When the tape feed stops, the robot's 344 mm tape spool must stop too. A felt pad rubbing on both rims does this, and this part carries the pad and presses it on.

The spool turns above a flat, sloping sheet floor, 180 mm from its axis; the rims' radius is 172 mm. Take as datum the floor's nearest point to the axis. Two M3 threads lie on the centreline, 9 and 20 mm uphill of it, and the pad goes downhill. The rims are 3 mm wide, with outer faces 42 mm apart. The self-adhesive pad is 14 x 46 mm and 3 mm thick, and should lie square to the rims.

Press with about 0.7 N in all: at a friction of 0.3, that drags 0.7 x 0.3 x 172 = 36 N mm. The force should hardly change as the felt wears by half a millimetre. Stray drips of ethanol may reach it. Build rate is 150 machines a year, one in each.

A leaf spring fits the 8 mm between floor and rims and needs no pivot. It is laser-cut from hard 301 strip, 0.3 mm thick, which springs well and doesn't rust.

As fitted, the leaf rises at 13.5° from the datum. It is then square to the spool's radius 180 x sin 13.5° = 42 mm along, where the pad sits. There it is 175 mm from the axis, which leaves the 3 mm felt lightly squeezed.

It is bent further than it sits, so the pad springs back when freed. The stem is 10 mm wide, and the floor props it at the bend, 42 mm from the pad; the 6 mm from there to the screw head yields a little too. The rate is 190,000 x 0.0225 / (42³ / 3 + 42² x 6 / 4) = 0.156 N/mm. Springing back 6 mm, the pad would press with 0.94 N, a third too hard. The leaf must therefore be bent to 19.6° when free, which gives 4.5 mm and 0.156 x 4.5 = 0.7 N. Half a millimetre of wear costs only a ninth of that. Stress in the stem is 0.7 x 42 / 0.15 = 196 MPa, low for hard strip.

The head widens to 48 mm to back the pad across both rims. A stem of that width would press almost five times as hard. The bend's inside radius is 1.5 mm, five thicknesses, to avoid cracking.

The model, in CadQuery:

```python
"""Brake spring, drawn as fitted; it is made with a steeper bend."""

from math import cos, radians, sin, tan
import cadquery as cq

SPOOL_Y = 21
BRAKE_T = 0.3
BRAKE_ANGLE = 13.5
BRAKE_HOLES = [(-9, 0), (-20, 0)]
BEND_R = 1.5  # inside radius

angle = radians(BRAKE_ANGLE)

# The bent sheet, seen from the side
sheet = (
    cq.Workplane("XZ")
    .polyline([
        (-26, 0),
        (0, 0),
        (60, 60 * tan(angle)),
        (60 - BRAKE_T * sin(angle), 60 * tan(angle) + BRAKE_T * cos(angle)),
        (-BRAKE_T * tan(angle / 2), BRAKE_T),
        (-26, BRAKE_T),
    ])
    .close()
    .extrude(30, both=True)
)
sheet = (
    sheet.edges("|Y")
    .edges(cq.selectors.NearestToPointSelector((0, 0, 0)))
    .fillet(BEND_R + BRAKE_T)
)
sheet = (
    sheet.edges("|Y")
    .edges(cq.selectors.NearestToPointSelector((0, 0, BRAKE_T)))
    .fillet(BEND_R)
)

# The T-shaped outline with its holes, seen from above
blank = (
    cq.Workplane("XY")
    .polyline([
        (-26, -5),
        (33, -5),
        (33, -SPOOL_Y - 3),
        (49, -SPOOL_Y - 3),
        (49, SPOOL_Y + 3),
        (33, SPOOL_Y + 3),
        (33, 5),
        (-26, 5),
    ])
    .close()
    .pushPoints(BRAKE_HOLES)
    .circle(3.4 / 2)
    .extrude(20)
)
blank = (
    blank.edges("|Z")
    .edges(cq.selectors.BoxSelector((32, -6, -1), (34, 6, 21)))
    .fillet(3)
)
blank = blank.edges("|Z").edges(">Y or <Y or <X").fillet(2)

result = sheet.intersect(blank)
```
